Design the lower end plate of a small vertical lift. It carries the lead-screw motor underneath and two guide rods on top, and ties them to a folded sheet channel.

Datum: the screw's axis and the plate's top face. The channel is 70 mm wide inside, with 2 mm inside bend radii; its web is 22 mm in front of the axis and its sides end 24 mm behind. M3 screws come through each side, 13 mm in front of and behind the axis, 4 mm below the top face. The rods are 5.96 mm across with M3 threads in their ends, 27 mm to either side of the axis. The motor has a 22 mm pilot, 2 mm high, and four M3 threads on a 31 mm square, 4.5 mm deep.

The carriage's lowest stop is your top face, so nothing may stand above it. Expect 28 N along the screw in work, about 75 N at peak, and 1.2 N m tilting the rods forward and back. Indoor, 200 a year.

Rods and screw must be parallel and at true distance, or the carriage binds. So the 22.1 mm pilot bore and both 6 mm rod seats, 3 mm deep, are milled from above in one set-up. 6061-T6 plate holds the threads in its edges.

The plate is 8 mm thick. The side threads then run at half height with 2.5 mm of metal above and below. The motor's screws go in from the top, their 3 mm heads sunk in 3.2 mm counterbores, so the carriage lands on a clear face. That leaves 4.8 mm under each head, and an M3 x 8 reaches 3.2 mm into the motor. The rods are pulled down into their seats by screws from below, through the remaining 5 mm.

At 69.7 mm it slides into the channel with 0.15 mm a side. Its 3 mm front corners clear the bends.

CAD program (build123d, mm):

```python
"""Motor plate. Origin: on the screw's axis, in the plate's underside, 8 below the top face that the brief measures from; the front is -y."""

from build123d import *

TOWER_Y = 313
SHELL_T = 3
SHEET_T = 2
PITCH = {2: 0.4, 2.5: 0.45, 3: 0.5, 4: 0.7, 6: 1}
CLEAR = {3: 3.4, 4: 4.5}
CBORE_D, CBORE_H = 6, 3.2  # for an M3 socket head
MOTOR_HOLES = 31
MOTOR_PILOT = 22
UPRIGHT_Y = TOWER_Y + SHELL_T + 1  # the front face of the channel's web
HEAD_W = 74
SCREW_Y, LIFT_REAR = 341, 365
PLATE_T = 8
PLATE_W = HEAD_W - 2 * SHEET_T - 0.3
PLATE_CORNER = 3
ROD_X = 27
ROD_SEAT_D = 6
ROD_SEAT = 3
SIDE_SCREWS_Y = (328, 354)
PILOT_BORE = MOTOR_PILOT + 0.1
UP = (0, 0, 1)
LEFT = (-1, 0, 0)
RIGHT = (1, 0, 0)


def facing(point, way):
    """A place whose z axis points the given way."""
    return Plane(origin=point, z_dir=way).location


def outline(*corners):
    """A polygon; a third number rounds that corner."""
    with BuildSketch() as shape:
        Polygon(*[c[:2] for c in corners], align=None)
        for x, y, radius in (c for c in corners if len(c) > 2):
            fillet(shape.vertices().sort_by_distance((x, y, 0))[0], radius)
    return shape.sketch


def upward(sketch, z0, z1, mode=Mode.ADD):
    """Extrudes an (x, y) sketch from z0 to z1."""
    extrude(Plane.XY.offset(z0) * sketch, amount=z1 - z0, dir=UP, mode=mode)


def holes(points, way, d, depth):
    """Holes into the face that looks the given way."""
    with Locations(*[facing(p, way) for p in points]):
        Hole(d / 2, depth)


def drill_depth(d, depth):
    return depth + 3 * PITCH[d]


def tapped(points, way, d, depth):
    """Blind tapped holes, drilled three pitches deeper."""
    holes(points, way, d, depth)
    holes(points, way, d - PITCH[d], drill_depth(d, depth))


MOTOR_SQUARE = [(x * MOTOR_HOLES / 2, y * MOTOR_HOLES / 2) for x in (-1, 1) for y in (-1, 1)]
PLATE_FRONT, PLATE_REAR = UPRIGHT_Y + SHEET_T - SCREW_Y, LIFT_REAR - SCREW_Y
RODS = [(-ROD_X, 0), (ROD_X, 0)]
SIDE_HOLES = [(side * PLATE_W / 2, y - SCREW_Y, PLATE_T / 2) for side in (-1, 1) for y in SIDE_SCREWS_Y]
THREAD_L = 7  # of the blind M3 holes


def plate_outline():
    half = PLATE_W / 2
    return outline((-half, PLATE_FRONT, PLATE_CORNER), (half, PLATE_FRONT, PLATE_CORNER), (half, PLATE_REAR, 1), (-half, PLATE_REAR, 1))


def end_plate():
    """The outline, the rods' screw holes and the threads in the sides."""
    upward(plate_outline(), 0, PLATE_T)
    holes([(x, y, PLATE_T) for x, y in RODS], UP, CLEAR[3], PLATE_T)
    tapped(SIDE_HOLES[:2], LEFT, 3, THREAD_L)
    tapped(SIDE_HOLES[2:], RIGHT, 3, THREAD_L)


on_top = lambda points: [(x, y, PLATE_T) for x, y in points]
with BuildPart() as part:
    end_plate()
    Hole(PILOT_BORE / 2)
    holes(on_top(RODS), UP, ROD_SEAT_D, ROD_SEAT)
    holes(on_top(MOTOR_SQUARE), UP, CLEAR[3], PLATE_T)
    holes(on_top(MOTOR_SQUARE), UP, CBORE_D, CBORE_H)

result = part.part
```
